A drone's zoom camera sits in an 82 mm ball. You have the front half, which must come off for service.

Datum: the ball's centre, x along the lens, y the pitch axis, z up. The lens is 26 mm across and ends at x = 33 mm. A glass window, 30 x 1.5 mm, goes before it. The inner frame offers four ears, 3 mm thick about x = 0, with screw holes at y = ±14, z = ±27; a rear shell sits against the same ears from behind. Four 2.2 mm tapping screws with 4.2 mm heads go in from the front, pass freely through the ears and bite into the rear shell, so they hold both halves. On the pitch axis a motor and a stub, both 35 mm across, enter from fork faces at y = ±42, and the ball turns round them.

Camera and motor need cooling: fit a 20 x 20 x 6 mm fan, held by two 2.2 mm tapping screws at opposite corners, 16 mm apart each way. The surface is seen and should look smooth. Dry use, 150 a year.

One shell with a window seat, a fan seat and screw bosses is costly to mould for 150 a year. I sinter it in PA12 with a 2 mm wall and lacquer it for the finish.

The ball is cut flat at x = 37. The window drops into a 30.3 mm recess there, half a millimetre below the face, so it isn't the first thing to touch. It leaves 2 mm to the lens.

The fan sits on a flat seat below the lens, 55 degrees down, behind four slots. They open about 115 mm². The air leaves round motor and stub, where 37 mm openings leave a 1 mm gap, and then past the fork's faces. The slit there is 0.7 mm, or 81 mm² on each side, so the exit doesn't throttle it.

Four bosses stand on the ears, and the screw heads sink into them from the front. The shell's edge stops 0.25 mm short of the middle, so the screws clamp the ears and not one shell against the other.

CAD program (build123d, mm):

```python
"""Front shell."""

import functools
import math
from build123d import *

PILOT = {2.2: 1.8}  # for thread-forming screws in nylon
LEAD_IN = 0.4
BALL_D, BALL_WALL, BALL_BOSS_D, BALL_BOSS_Y, BALL_OPENING, BALL_FACE = 82, 2, 42, 41.3, 37, 37
BALL_SEAM = 0.5  # the shells close on the cradle's ears, not on each other
BALL_RINGS = (24.5, 28.5)
BALL_SCREWS, BALL_EAR = [(y, z) for y in (-14, 14) for z in (-27, 27)], 3
WINDOW_D, WINDOW_T = 30, 1.5
FAN_W = 20
FAN_EAR = 5
FAN_R = 32.5
FAN_ANGLE = 55
FAN_SCREWS = [(-8, -8), (8, 8)]
VENTS, VENT_W = [(-5.4, 11), (-1.8, 16), (1.8, 16), (5.4, 11)], 2.2  # place and length
CENTRE = [(0, 0)]
ALONG_X = Plane.YZ
CUT = Mode.SUBTRACT


def rod(d, a, b, spots=CENTRE, plane=Plane.XY, mode=Mode.ADD):
    with Locations(*[plane.location * Pos(u, v, (a + b) / 2) for u, v in spots]):
        Cylinder(d / 2, abs(b - a), mode=mode)


def bore(d, a, b, spots=CENTRE, plane=Plane.XY):
    rod(d, a, b, spots, plane, CUT)


def cone(d0, a, d1, b, spots=CENTRE, plane=Plane.XY, mode=Mode.ADD):
    low, high = (d0, d1) if a < b else (d1, d0)
    with Locations(*[plane.location * Pos(u, v, (a + b) / 2) for u, v in spots]):
        Cone(low / 2, high / 2, abs(b - a), mode=mode)


def lead_in(d, face, way, size=LEAD_IN, spots=CENTRE, plane=Plane.XY):
    """A chamfer at the mouth of a bore that runs from the face the given way."""
    cone(d + 2 * size, face, d, face + way * size, spots, plane, CUT)


def block(x0, x1, y0, y1, z0, z1, mode=Mode.ADD):
    with Locations(((x0 + x1) / 2, (y0 + y1) / 2, (z0 + z1) / 2)):
        Box(abs(x1 - x0), abs(y1 - y0), abs(z1 - z0), mode=mode)


def holes(d, spots):
    with Locations(*spots):
        Circle(d / 2, mode=CUT)


@functools.cache
def ball_body():
    """The whole ball, hollow, with its two bosses on the pitch axis y."""
    r = BALL_D / 2
    with BuildPart(mode=Mode.PRIVATE) as ball:
        with BuildSketch(mode=Mode.PRIVATE) as section:
            Circle(r)
            Polygon((0, -BALL_BOSS_Y), (BALL_BOSS_D / 2, -BALL_BOSS_Y), (BALL_BOSS_D / 2 + 0.5, -36), (24.5, -35.4), (25.5, -30), (25.5, 30), (24.5, 35.4), (BALL_BOSS_D / 2 + 0.5, 36),
                    (BALL_BOSS_D / 2, BALL_BOSS_Y), (0, BALL_BOSS_Y), align=None)
            holes(0.9, [(math.sqrt(r * r - y * y), s * y) for y in BALL_RINGS for s in (1, -1)])
            Circle(r - BALL_WALL, mode=CUT)
            with Locations((BALL_OPENING / 2, 0)):
                Rectangle(BALL_D, 2 * BALL_D, align=(Align.MAX, Align.CENTER), mode=CUT)
        revolve(section.sketch.rotate(Axis.Y, 90), Axis.Y)
    return ball.part


def ball_bosses(side):
    with BuildPart(mode=Mode.PRIVATE) as bosses:
        rod(7, side * BALL_EAR / 2, side * BALL_D / 2, BALL_SCREWS, ALONG_X)
        Sphere(BALL_D / 2 - 1, mode=Mode.INTERSECT)
    return bosses.part


FAN = Plane(Rot(0, 90 + FAN_ANGLE, 0) * Pos(0, 0, FAN_R))  # the fan's seat; z points out of the ball

with BuildPart() as seat:
    with BuildSketch(FAN):
        RectangleRounded(FAN_W, FAN_W, 2)
    extrude(amount=BALL_D / 2 - FAN_R)
    Sphere(BALL_D / 2 - 1, mode=Mode.INTERSECT)
    bore(FAN_W - 2, 0, BALL_D, plane=FAN)
with BuildPart() as shell:
    add(ball_body())
    block(-50, BALL_SEAM / 2, -50, 50, -50, 50, CUT)
    block(BALL_FACE, 50, -50, 50, -50, 50, CUT)
    add(ball_bosses(1))
    add(seat.part)
    rod(WINDOW_D + 5, BALL_FACE - 3.5, BALL_FACE, plane=ALONG_X)
    bore(WINDOW_D - 3, 0, BALL_FACE, plane=ALONG_X)
    bore(WINDOW_D + 0.3, BALL_FACE - WINDOW_T - 0.5, BALL_FACE, plane=ALONG_X)
    lead_in(WINDOW_D + 0.3, BALL_FACE, -1, plane=ALONG_X)
    bore(2.6, 0, BALL_D / 2, BALL_SCREWS, ALONG_X)
    bore(4.8, 4, BALL_D / 2, BALL_SCREWS, ALONG_X)
    bore(PILOT[2.2], 0, FAN_EAR + 0.2, FAN_SCREWS, FAN)
    with BuildSketch(FAN):
        for x, length in VENTS:
            with Locations((x, 0)):
                SlotOverall(length, VENT_W, 90)
    extrude(amount=BALL_D / 2, mode=CUT)

result = shell.part
```
